Each steel pipetting tip senses liquid by its capacitance, so it must be insulated from the metal rod that carries it. Between them goes this part. From above and from below a steel stub with a thread M6 x 0.75, 7.5 mm long, screws into it up to a shoulder. A tube 2 mm thick runs through all three. Neighbouring tips stand 9 mm apart and must not touch. The rod pushes with up to 30 N, the air may be damp, and salt solution can splash it. Eight a machine, 1,200 a year.

Insulation and damp air suggest acetal: it takes up little water, holds a fine thread, and turns cleanly from rod. The part is a plain cylinder, turned and tapped at both ends.

The 9 mm spacing sets the diameter. At 8.5 mm there is 0.5 mm between neighbours and 1.25 mm of wall outside the M6 threads.

At 24 mm long the two steel stubs end 9 mm apart. Taken as plates of 28 mm² with acetal between, they add only about 0.1 pF to the tip. The threads are 8.25 mm deep, so that each stub meets its shoulder before it bottoms, and the core holes go 2.25 mm deeper for the tap. That leaves a 3 mm web in the middle, with a 2.2 mm bore for the tube.

The part in build123d (millimetres):

```python
"""Tip holder."""

from functools import cache
from build123d import *

DOWN = (0, 0, -1)
UP = (0, 0, 1)
CUT = Mode.SUBTRACT
PITCH = {2: 0.4, 2.5: 0.45, 3: 0.5, 4: 0.7, 5: 0.8, 6: 1, 8: 1.25, 10: 1.5}
HOLDER_L = 24
FINE_PITCH = 0.75


def plane(way, level):
    """A sketch plane across that way: its points are (y, z), (x, z) or (x, y)."""
    return Plane.YZ.offset(level) if way[0] else Plane.XZ.offset(-level) if way[1] else Plane.XY.offset(level)


def on(way, level, points):
    """Places at points of that plane, whose z looks the way given."""
    flat = plane(way, level)
    return [Plane(flat.from_local_coords(p), flat.x_dir, way).location for p in points]


def spin(profile, mode=Mode.ADD):
    """A profile of (radius, z) revolved about z."""
    with BuildSketch(Plane.XZ) as sketch:
        Polygon(*profile, align=None)
    revolve(sketch.sketch, Axis.Z, mode=mode)


def holes(places, d, depth):
    with Locations(*places):
        Cylinder(d / 2, depth, align=(Align.CENTER, Align.CENTER, Align.MAX), mode=CUT)


def tapped(places, d, depth, pitch=None):
    """Blind threads; the core hole goes three pitches deeper."""
    pitch = pitch or PITCH[d]
    holes(places, d, depth)
    holes(places, d - pitch, depth + 3 * pitch)


ORIGIN = [(0, 0)]
TUBE_BORE = 2.2
FERRULE_R = 4.25
TIP_THREAD_L = 8.25


@cache
def make_tip_holder():
    """It insulates the tip from the rod, for level sensing."""
    with BuildPart() as holder:
        spin([(TUBE_BORE / 2, 0), (FERRULE_R, 0), (FERRULE_R, HOLDER_L), (TUBE_BORE / 2, HOLDER_L)])
        tapped(on(UP, HOLDER_L, ORIGIN) + on(DOWN, 0, ORIGIN), 6, TIP_THREAD_L, FINE_PITCH)
    return holder.part


result = make_tip_holder()
```
